- This is one of the two core columns of a regulating autotransformer in a floor-standing voltage stabilizer. It carries the flux of one coil: 160 turns on 220 V, 50 Hz, continuously.
- The coil sits on a round tube of 99 mm bore, which fills the 480 mm between the lower and upper yoke. Four wedges, 6 mm thick and 10 mm wide, centre the column in the tube, one on each side.
- Each yoke is 70 mm high and 86 mm deep. Measured from the middle of its depth, it is open for the column in seven gaps, each 6 mm thick, at a pitch of 12 mm. Between the gaps its own sheets run across the column's end.
- Air is up to 40 °C. The whole stabilizer may lose 0.8 kW.
- 600 columns are needed a year.

Alternating flux calls for thin insulated sheet. I use grain-oriented electrical steel with the grain along the column, cut to length, stacked and varnished into one piece.

The coil is round, so the stack is stepped: widths of 86, 68 and 40 mm in a depth of 86 mm. Its corners lie within a 96.2 mm circle, 1.4 mm clear of the tube all round. The section is 6,064 mm². At 220 / 160 = 1.375 V a turn, the peak flux density is 1.375 / (4.44 × 50 × 0.00606) = 1.02 T over the gross section. A plain 68 mm square in the same circle would work at 1.34 T.

Each of the four sides keeps a 40 mm flat, on which a wedge can bear.

Seven packets of 6 mm run on 70 mm into each yoke, which makes 620 mm overall. The rest of the stack stops at 480 mm. The joints therefore overlap, and no air gap runs straight through the core.

CAD program (OpenSCAD, mm):

```openscad
// Regulator limb.

$fn = 96;

LAP = 6;
REG_LAPS = 7;
REG_WINDOW = 480;
REG_YOKE_H = 70;
REG_STEPS = [[86, 40], [68, 68], [40, 86]];  // packets of a limb: width, stack

// Its sheets lie square to y.
module lapped_limb(window, yoke, laps) {
    linear_extrude(window, center = true)
        children();
    linear_extrude(window + 2 * yoke, center = true)
        intersection() {
            for (i = [0 : laps - 1])
                translate([0, (i - (laps - 1) / 2) * 2 * LAP])
                    square([window, LAP], center = true);
            children();
        }
}

module stepped_section() {
    for (step = REG_STEPS)
        square(step, center = true);
}

module regulator_limb() {
    lapped_limb(REG_WINDOW, REG_YOKE_H, REG_LAPS)
        stepped_section();
}

regulator_limb();
```
